An exoskeleton's left knee drive needs its sides closed against fingers and clothing.

Datum: knee axis, carrier plate's inboard face; x rear, y up, z outboard.
- Plate: 6 thick, outlined by a band round circles (x, y, r): (0, -3, 49), (26, 114, 37), (14, 150, 20), (-14, 150, 20), (-47, 118, 37), (-62, 35, 22).
- Motor: Ø94 at (-22.3, 104.9), inboard to z -42. Guard its front.
- Tube mount: 37 wide, up to y 170. A Ø27.7 tube leaves upward at x 0, z 26. At the shortest thigh setting a Ø38 collar round it comes down to y 173.
- An outer cover meets the part at z 38 over the knee, falling 6.5° toward the motor. Shared 2.9 mm screws come through the plate at (-68, 35), (49, 68), (55, 116).
- Leads at z 14.8 to 20.2 sweep from 10° ahead of straight down to 31° above the rear.
- The shank link swings rearward at z -14 to -1.
- 100 a year.

The shape has lugs inside, a nose round the tube and a sloping edge. A mould would need slides, and 100 a year do not pay for one. Powder-printed PA12 makes it in one piece, to be painted.

The 2 mm wall runs 1 mm outside the plate. The part is open over the motor, and its walls stand over 10 mm clear of it. Three lugs, 4 mm thick with 3.4 mm holes, lie on the plate, so the cover's screws clamp them. The nose leaves 0.5 mm round the tube. At its full 2 mm the top wall would reach y 173, just where the collar stops, and print error and paint would have no room. So the top is cut off at y 172.5, which leaves 0.5 mm to the collar; 1.5 mm of wall stays. The cover's half of the nose ends at y 172.9 under the same collar, and its designer is asked to cut it to y 172.5 too.

In front, the wall reaches 18 mm inboard and guards the motor that far. The motor's last 24 mm stay bare; its housing is closed there and does not turn. Behind x -20 it ends at the plate's face, because the link swings there. A slot 6.1 mm high is there for the leads. The upper lead reaches 10° ahead of straight down, so a slot that started at 8° would push it up to 1.9 mm aside each time the knee straightens. This one starts 12° ahead (258°, with a sweep of 144°), which clears the lead by 1.9 mm. The edge toward the cover slopes at 35°, which keeps it blunt where the wall lies nearly level. The front also has a 7 mm recess with a shallow channel below it. Only the recess's upper half is blind; the lower half goes through the wall, and the plate's edge stands 1 mm behind it.

The model, in FreeCAD:

```python
"""Left knee shell."""

import math
import FreeCAD as App
import Part
from FreeCAD import Vector

SHANK_IN = 10  # the shank tube lies this far inboard of the thigh tube
CLEAR = {3: 3.4, 4: 4.5, 5: 5.5, 6: 6.6, 8: 8.2}
CARRIER_T = 6
BELT_C = 107.2
KNEE_AIM = 102
SPINE_TOP = 18
DRUM_D = 94
CABLE_Z = 19
COVER_WALL = 2
COVER_LEVELS = (20, 25, 30, 35, 40, 44, 48, 50.5, 51.5)
ROUND = (0, 0, 0, 0.015, 0.08, 0.2, 0.45, 0.75, 1)  # how far a circle has gone toward the crown at each level
EASED = (0, 0.02, 0.1, 0.25, 0.42, 0.57, 0.76, 0.91, 1)
SLOPE = (0, 0.07, 0.28, 0.52, 0.68, 0.77, 0.87, 0.95, 1)
KNEE_RIM = [(0, -3, 52), (26, 114, 40), (14, 150, 23), (-14, 150, 23), (-47, 118, 40), (-62, 35, 25)]
KNEE_CROWN = [(0, -2, 33), (14, 104, 20), (6, 146, 12), (-6, 146, 12), (-24, 92, 18), (-36, 36, 16)]
KNEE_BLEND = [ROUND, EASED, EASED, EASED, SLOPE, EASED]
SEAM_Z, SEAM_TILT = 38, 6.5  # the seam between shell and cover falls toward the motor
SEAM_BEVEL, SEAM_SPAN = 35, (0.3, -4)  # its faces slope inward; from outside the wall to inside it
KNEE_POSTS = [(-68, 35, CARRIER_T), (49, 68, CARRIER_T), (55, 116, CARRIER_T)]
POST_D, LUG_T, POST_SCREW = 8, 4, {CARRIER_T: 19, SPINE_TOP: 32}
BREATHER, BREATHER_END, CHANNEL_DEPTH = (34, 6, 7), -80, 0.8  # in the knee shell's front: y, z, diameter; x of its floor; a channel runs down from it
HOOD = [(6, 0), (18, -18), (132, -18), (166, 0)]  # the knee shell's front reaches inboard: y, z
KNEE_CABLE_SLOT = (258, 144)  # from, degrees; it starts 2 degrees ahead of the upper lead's foremost place
TUBE_Z = 16  # the axis of the link's tube
INNER_D = 27.7
MOUNT_Y = (153, 170)
MOUNT_W = 37
KNEE_TOP = 172.5  # the shell ends 0.5 below the thigh tube's collar at the shortest setting
X, Y, Z = Vector(1, 0, 0), Vector(0, 1, 0), Vector(0, 0, 1)


def polar(r, angle, centre=(0, 0)):
    return Vector(centre[0] + r * math.cos(math.radians(angle)), centre[1] + r * math.sin(math.radians(angle)), 0)


def outline(circles, inset=0):
    """The face inside a band laid anticlockwise round circles (x, y, radius); a negative radius is a hollow."""
    circles = [(x, y, r - inset) for x, y, r in circles]
    normals = [math.degrees(math.atan2(b[1] - a[1], b[0] - a[0]) - math.acos((a[2] - b[2]) / math.dist(a[:2], b[:2]))) for a, b in zip(circles, circles[1:] + circles[:1])]
    edges = []
    for k, (x, y, r) in enumerate(circles):
        come, go, (nx, ny, nr) = normals[k - 1], normals[k], circles[(k + 1) % len(circles)]
        sweep = (go - come) % 360 if r > 0 else -((come - go) % 360)
        edges.append(Part.Arc(*[polar(r, come + f * sweep, (x, y)) for f in (0, 0.5, 1)]).toShape())
        edges.append(Part.LineSegment(polar(r, go, (x, y)), polar(nr, go, (nx, ny))).toShape())
    return Part.Face(Part.Wire(edges))


def slot(a, b, width):
    return outline([(a[0], a[1], width / 2), (b[0], b[1], width / 2)])


def sector(r0, r1, start, sweep):
    inner, outer = [[polar(r, start + f * sweep) for f in (0, 0.5, 1)] for r in (r0, r1)]
    edges = [
        Part.LineSegment(inner[0], outer[0]),
        Part.Arc(*outer),
        Part.LineSegment(outer[2], inner[2]),
        Part.Arc(*inner[::-1]),
    ]
    return Part.Face(Part.Wire([e.toShape() for e in edges]))


def slab(face, z0, z1):
    """Extrudes a face between two levels."""
    return face.translated(Vector(0, 0, z0)).extrude(Vector(0, 0, z1 - z0))


def block(x0, x1, y0, y1, z0, z1):
    """A box between its sides."""
    return Part.makeBox(x1 - x0, y1 - y0, z1 - z0, Vector(x0, y0, z0))


def skin(rim, crown, blends, inset, bottom):
    """The solid body of a module's covers, or with an inset the room inside them."""
    sections = []
    for k, z in enumerate(COVER_LEVELS):
        circles = [tuple(u + (v - u) * blend[k] for u, v in zip(a, b)) for a, b, blend in zip(rim, crown, blends)]
        sections.append(outline(circles, inset).OuterWire.translated(Vector(0, 0, z - inset)))
    body = Part.makeLoft(sections, True, False, False, 8)
    return body.fuse(slab(outline(rim, inset), bottom, COVER_LEVELS[0] - inset))


def above_seam(body, aim, count=120):
    """All that lies on the cover's side of the seam. The bevel gives shell and cover a blunt edge where their wall is nearly level."""
    seam = App.Placement(Vector(0, 0, SEAM_Z), App.Rotation(Z, aim) * App.Rotation(Y, SEAM_TILT))
    rise = math.tan(math.radians(SEAM_BEVEL))
    level = Part.makePlane(600, 600, Vector(-300, -300, 0))
    cut = body.transformed(seam.inverse().toMatrix()).common(level).Faces[0]
    points = cut.OuterWire.discretize(Number=count + 1)[:-1]
    if sum(a.x * b.y - a.y * b.x for a, b in zip(points, points[1:] + points[:1])) < 0:
        points.reverse()  # anticlockwise
    outward = [(after - before).cross(Z).normalize() for before, after in zip(points[-1:] + points, points[1:] + points[:1])]
    wires = []
    for out in SEAM_SPAN:
        curve = Part.BSplineCurve()
        curve.interpolate(
            Points=[p + (n + Z * rise) * out for p, n in zip(points, outward)],
            PeriodicFlag=True,
            Parameters=[float(k) for k in range(count + 1)],
        )
        wires.append(Part.Wire([curve.toShape()]))
    room = Part.makeLoft(wires, True, True)
    room = room.fuse(block(-300, 300, -300, 300, SEAM_SPAN[0] * rise, 100))
    return room.transformed(seam.toMatrix())


def casing(hollow, rim, cover_side, aim, posts):
    """A module's shell: the casing on one side of the seam, with the lugs that the screws clamp."""
    shell = hollow.cut(cover_side)
    for x, y, z in posts:
        wall = rim.distToShape(Part.Vertex(x, y, 0))[1][0][0]
        end = polar(POST_D / 2 - 0.5, math.degrees(math.atan2(y - wall.y, x - wall.x)), (wall.x, wall.y))
        shell = shell.fuse(slab(slot((x, y), end, POST_D), z, z + LUG_T))
    for x, y, z in posts:
        shell = shell.cut(Part.makeCylinder(CLEAR[3] / 2, POST_SCREW[z] + 2 - z, Vector(x, y, z)))
    return shell.cut(Part.makeCylinder((DRUM_D + 1) / 2, 60 - CARRIER_T, polar(BELT_C, aim) + Z * CARRIER_T))


MOUNT_Z = TUBE_Z + SHANK_IN  # the thigh tube's axis in the knee module


def mount_face(width, z0):
    """The thigh mount's section, seen along the tube."""
    face = outline([(-width / 2 + 0.5, z0 + 0.5, 0.5), (width / 2 - 0.5, z0 + 0.5, 0.5), (0, MOUNT_Z, width / 2)])
    return face.rotated(Vector(0, 0, 0), X, 90)


def knee_body(inset):
    return skin(KNEE_RIM, KNEE_CROWN, KNEE_BLEND, inset, HOOD[1][1] - bool(inset))


def knee_skin(inset):
    y0, y1 = MOUNT_Y[0] - 14, MOUNT_Y[1] + 2.9 - inset
    nose = mount_face(MOUNT_W + 6 - 2 * inset, 12).translated(Vector(0, y0, 0)).extrude(Vector(0, y1 - y0, 0))
    return knee_body(inset).fuse(nose)  # nose over the thigh tube's mount


def make_left_knee_shell():
    hollow = knee_skin(0).cut(knee_skin(COVER_WALL))
    rim = outline(KNEE_RIM, COVER_WALL / 2).OuterWire
    shell = casing(hollow, rim, above_seam(knee_body(0), KNEE_AIM), KNEE_AIM, KNEE_POSTS)
    shell = shell.cut(block(-20, 90, -70, 190, HOOD[1][1], 0))
    hood = [(-70, 0), *HOOD, (190, 0), (190, -30), (-70, -30), (-70, 0)]
    below = Part.Face(Part.makePolygon([Vector(-100, y, z) for y, z in hood]))
    shell = shell.cut(below.extrude(Vector(81, 0, 0)))
    shell = shell.cut(Part.makeCylinder((INNER_D + 1) / 2, 180 - MOUNT_Y[1], Vector(0, MOUNT_Y[1], MOUNT_Z), Y))
    shell = shell.cut(block(-40, 40, KNEE_TOP, 180, -1, 60))  # room for the collar
    y, z, d = BREATHER
    r = d / 2 + COVER_WALL
    boss = block(-95, BREATHER_END + COVER_WALL, y - r, y + r, CARRIER_T, z + r)
    boss = boss.common(slab(outline(KNEE_RIM, COVER_WALL / 2), CARRIER_T, z + r))
    shell = shell.fuse(boss).removeSplitter()  # carries the lug over the breather
    shell = shell.cut(Part.makeCylinder(d / 2, BREATHER_END + 95, Vector(-95, y, z), X))
    channel = block(-100, -12, -70, y, z - d / 2, z + d / 2)
    shell = shell.cut(channel.cut(slab(outline(KNEE_RIM, CHANNEL_DEPTH), z - d / 2, z + d / 2)))
    shell = shell.cut(slab(sector(46, 70, *KNEE_CABLE_SLOT), TUBE_Z - 1.8, CABLE_Z + 1.3))
    return shell.removeSplitter()


result = make_left_knee_shell()
Part.show(result)
```
